Liquid precursors for a coating machine, some of which catch fire in air, are kept in bottles of at least 150 ml; each machine has four, so 160 are needed a year. The bottle hangs from a round 316L cap, 50 mm across, that closes it for good, and it must fit two places: a clamp with a 50 mm bore, 15 high, that grips it either 17 or 47 mm below the cap, and a heated trough of 50.6 mm bore that ends 142 mm below the cap and holds it at up to 180 °C. Inside is vacuum or vapour with the room's 1 bar outside, the contents may touch nothing that corrodes or sheds particles, and a leak is the worst that can happen.

A leak at the bottom would empty the bottle, so there is no joint there. It is turned and bored from solid 316L bar, and the only seam is the weld to the cap. With 150 ml the liquid stands 150,000 / 1662 = 90 mm high, 31 mm below that weld. Ordinary bar can still leak through the floor, along strings of slag that rolling draws out lengthwise. So the bar must be remelted 316L (ESR or VAR), and each bottle is tested with helium after welding, before it is filled.

The outside is a plain 50 mm cylinder, because the clamp grips at two different heights and the trough leaves only 0.3 mm all round. A length of 125 mm stays inside the trough's 142. A 46 mm bore, 121 deep, holds 201 ml.

Pressure asks for little: 1 bar gives about 1.3 MPa in the 2 mm wall and at most 1.24 × 0.1 × (23/4)² = 4.1 MPa in the 4 mm floor, taken as freely supported because the thinner wall cannot clamp its edge. The foot has a 1 mm chamfer.

At 160 a year, boring bar wastes steel but needs no tool for drawing a cup.

The model, in CadQuery:

```python
"""Bottle."""

import cadquery as cq

BOTTLE_D = 50
BOTTLE_L = 125
BOTTLE_WALL = 2
BOTTLE_FLOOR = 4
BOTTLE_CHAMFER = 1

result = (
    cq.Workplane("XY")
    .circle(BOTTLE_D / 2)
    .extrude(-BOTTLE_L)
    .faces("<Z")
    .edges()
    .chamfer(BOTTLE_CHAMFER)
    .cut(
        cq.Workplane("XY")
        .circle(BOTTLE_D / 2 - BOTTLE_WALL)
        .extrude(BOTTLE_FLOOR - BOTTLE_L)
    )
)
```
